Rods with M8 × 1.25 threads, some alumina and some graphite, squeeze the electrode bars of a furnace boat. Each rod end needs a nut that can be undone for every acid wash.

The rod stands at least 13 mm out of a flat graphite face, through an 8.4 mm hole. On some faces the edge is only 8 mm from the rod's axis. The next rod is 21 mm away and carries a nut just as wide, and a thin-walled socket must fit between them. Tightening torque is 0.5 N·m, which pulls about 310 N.

The nut sees 600 °C, plasma and hydrofluoric acid; metal is not allowed. Plan for 12,000 a year.

Graphite threads are weak, so this nut is long and thick-walled. It is 11 mm long, 1.4 times the thread's diameter. With half of the thread's cylinder taken as carrying, 310 N gives 310 / (π × 8 × 11 / 2) = 2.2 MPa of shear.

The outside is 16 mm round. It just reaches the nearest edge and leaves 5 mm to the next nut for the socket. Two flats, 14 mm apart, start 5 mm above the seat, so the wall at the thread is still 3 mm and the seat stays a full ring. A hexagon would need more cuts and leave more corners to chip.

It is turned, drilled, tapped and parted off from rod, and then the flats are milled. Chamfers of 0.5 mm protect the outer edges.

The model, in OpenSCAD:

```openscad
// Bar nut.

$fn = 96;

M8 = [8, 1.25];
BAR_NUT_D = 16;
NUT_L = 11;
NUT_EDGE = 0.5;
ACROSS_FLATS = 14;  // spanner size
FLATS_FROM = 5;
CAP_NUT_L = 19;
eps = 0.01;

thread = M8;
diameter = BAR_NUT_D;

module with_flats() {
    difference() {
        children();
        translate([0, 0, FLATS_FROM])
            linear_extrude(CAP_NUT_L)
                difference() {
                    circle(BAR_NUT_D);
                    square([2 * BAR_NUT_D + 2 * eps, ACROSS_FLATS], center = true);
                }
    }
}

module blank() {
    r = diameter / 2;
    difference() {
        rotate_extrude()
            polygon([
                [0, 0],
                [r - NUT_EDGE, 0],
                [r, NUT_EDGE],
                [r, NUT_L - NUT_EDGE],
                [r - NUT_EDGE, NUT_L],
                [0, NUT_L]
            ]);
        translate([0, 0, -eps])
            cylinder(h = NUT_L + 2 * eps, r = thread[0] / 2);
    }
}

with_flats() blank();
```
